Job: turn a servo pinion's motion into the swing of an aircraft's front limb. Datum: the limb's pivot axis; r runs out along the limb, in mm.

- Pinion: 12 teeth, module 1, 20°, profile shift +0.3, centres 28.5 apart. It lies inboard, 28° below level. Its teeth cover 4.7 ahead to 4.5 behind the limb's mid-plane.
- Ratio 3.75; the limb swings from 30° down to 35° up.
- Pivot: a fixed 3 mm pin between cheeks 14.2 apart, with two 3 × 7 × 3 bearings.
- Limb: a 4 mm square spar on the r axis, with its inner end at r 11. The limb's shell seats against this part at r 30. A stretched skin on the shell pulls it aft, along the pivot's axis.
- A fixed guard of inner radius 24 lies under the axis, 38° either side of straight down.
- At stall the limb carries 1.65 N m, as 5.9 N at r 280.
- Eight a year.

A ratio of 3.75 on 12 teeth gives 45, and the centres then fix module 1 with a shift of −0.3. The limb never makes a full turn, so 22 teeth are enough and the outboard side is free for the spar.

PA12, powder printed, forms teeth, hub and socket in one piece; only the bearing seats are reamed. The face is 8.5 mm wide, inside the pinion's teeth. Tooth load is 1.65 / 0.0225 = 73 N. The negative shift and the backlash leave the tooth only 1.7 mm thick at its root, so the form factor is 0.32 at the highest point where one tooth carries the load alone: about 73 / (8.5 × 1 × 0.32) = 27 MPa. If a printing error puts the whole load on one tip, the factor is 0.22 and the stress 39 MPa, still under the 48 MPa or so at which PA12 breaks. The tip radius of 23.2 mm clears the guard by 0.8 mm.

The hub is 13 mm long and puts the bearings at its ends, 10 mm apart between centres, against tilting.

The spar's socket is 19 mm deep, from r 30 to 11. With 1.53 N m at its middle, pressure at the ends is 6 × 1530 / (4 × 19²) = 6.4 MPa. Recesses on both faces leave a 2 mm web.

The model, in build123d:

```python
"""Forelimb wheel. Z is the pivot's axis, with z = 0 in the limb's mid-plane; r runs along +X, and +Y is up when the limb is level."""

import math
from build123d import *

SPAR = 4
SOCKET = 0.3
BEARING_D = 7
BEARING_W = 3
SEAT_PRESS = 0.07
LEAD_IN = 0.3
WIDE_LEAD_IN = 0.6
PRESSURE_ANGLE = 20
PINION_THINNING, WHEEL_THINNING = 0.04, 0.22  # the backlash comes off the stronger tooth
WHEEL_FACE = 8.5
WHEEL_WEB = 2
FORE_MODULE = 1
FORE_WHEEL = 45
FORE_SHIFT = 0.3
TAIL_PINION = 19
FORE_SPAR = (11, 280)
FORE_SOCKET, FORE_SOCKET_TO = 8.5, 30
FORE_SECTOR = range(16, 38)
FORE_HUB_D, FORE_HUB_L = 11, 13  # spreads the bearings against the skin's pull


def sin(a):
    return math.sin(math.radians(a))


def cos(a):
    return math.cos(math.radians(a))


def tan(a):
    return math.tan(math.radians(a))


def polar(r, a):
    return r * cos(a), r * sin(a)


def between(a, b, f):
    return a + (b - a) * f


SEAT_D = BEARING_D - SEAT_PRESS
CUT = Mode.SUBTRACT


def socket(mouth, length, width, sides=4, lead=LEAD_IN, through=False):
    """A square, hexagonal or round (no sides) socket with its lead-in, to cut; it runs along the mouth's +Z."""
    with BuildSketch() as bore:
        if sides:
            RegularPolygon(width / 2, sides, major_radius=False, rotation=45 * (sides == 4))
        else:
            Circle(width / 2)
    with BuildPart() as p:
        extrude(bore.sketch, length)
        extrude(Pos(0, 0, lead) * bore.sketch, -lead, taper=-45)
        if through:
            extrude(Pos(0, 0, length - lead) * bore.sketch, lead, taper=-45)
    return mouth * p.part


def facing(origin, z_dir, x_dir=(0, 0, 1)):
    return Plane(origin, x_dir=x_dir, z_dir=z_dir)


def gear(module, teeth, shift=0.0, sector=None, closed_by=()):
    """Involute teeth, the first on +X. A sector has only the teeth listed and is closed through the points given."""
    pitch = module * teeth / 2
    base, tip, root = pitch * cos(PRESSURE_ANGLE), pitch + module * (1 + shift), pitch - module * (1.25 - shift)
    thick = module * (math.pi / 2 + 2 * shift * tan(PRESSURE_ANGLE)) - (PINION_THINNING if teeth <= TAIL_PINION else WHEEL_THINNING)

    def half(r):
        roll = math.acos(min(base / r, 1))
        return math.degrees(thick / 2 / pitch + tan(PRESSURE_ANGLE) - math.radians(PRESSURE_ANGLE) - math.tan(roll) + roll)

    foot, step, numbers = max(base, root), 360 / teeth, list(sector or range(teeth))
    flank = (foot, between(foot, tip, 0.4), tip)
    with BuildSketch() as s:
        with BuildLine():
            for k in numbers:
                for way in (-1, 1):
                    ThreePointArc(*[polar(r, k * step + way * half(r)) for r in flank])
                    if root < base:
                        Line(polar(root, k * step + way * half(foot)), polar(foot, k * step + way * half(foot)))
                Line(polar(tip, k * step - half(tip)), polar(tip, k * step + half(tip)))
                if not sector or k != numbers[-1]:
                    Line(polar(root, k * step + half(foot)), polar(root, (k + 1) * step - half(foot)))
            if sector:
                Polyline(polar(root, numbers[-1] * step + half(foot)), *closed_by, polar(root, numbers[0] * step - half(foot)))
        make_face()
    return s.sketch


def twin_seat(width):
    """Half section of two bearing seats with a shoulder between them, to revolve about Z."""
    r, end, stop = SEAT_D / 2, width / 2, width / 2 - BEARING_W
    side = [(r - 0.6, stop), (r, stop), (r, end - LEAD_IN), (r + LEAD_IN, end), (0, end)]
    with BuildSketch(Plane.XZ) as s:
        Polygon(*[(u, -v) for u, v in side[::-1]], *side, align=None)
    return s.sketch


neck = FORE_SOCKET / 2
with BuildPart() as p:
    extrude(gear(FORE_MODULE, FORE_WHEEL, -FORE_SHIFT, FORE_SECTOR, [(13, -neck), (13, neck), (4, 9)]), WHEEL_FACE / 2, both=True)
    with BuildSketch(Plane.XY.offset(WHEEL_WEB / 2), Plane.XY.offset(-WHEEL_FACE / 2)):  # recesses leave a web
        SlotArc(CenterArc((0, 0), 12, 150, 130, mode=Mode.PRIVATE), 12)
    extrude(amount=(WHEEL_FACE - WHEEL_WEB) / 2, mode=CUT)
    Cylinder(FORE_HUB_D / 2, FORE_HUB_L)
    with BuildSketch(Plane.YZ.offset(FORE_SPAR[0])):
        RectangleRounded(FORE_SOCKET, FORE_SOCKET, 1)
    extrude(amount=FORE_SOCKET_TO - FORE_SPAR[0])
    add(socket(facing((FORE_SOCKET_TO, 0, 0), (-1, 0, 0)), FORE_SOCKET_TO - FORE_SPAR[0], SPAR + SOCKET, lead=WIDE_LEAD_IN), mode=CUT)
    revolve(twin_seat(FORE_HUB_L), Axis.Z, mode=CUT)

result = p.part
```
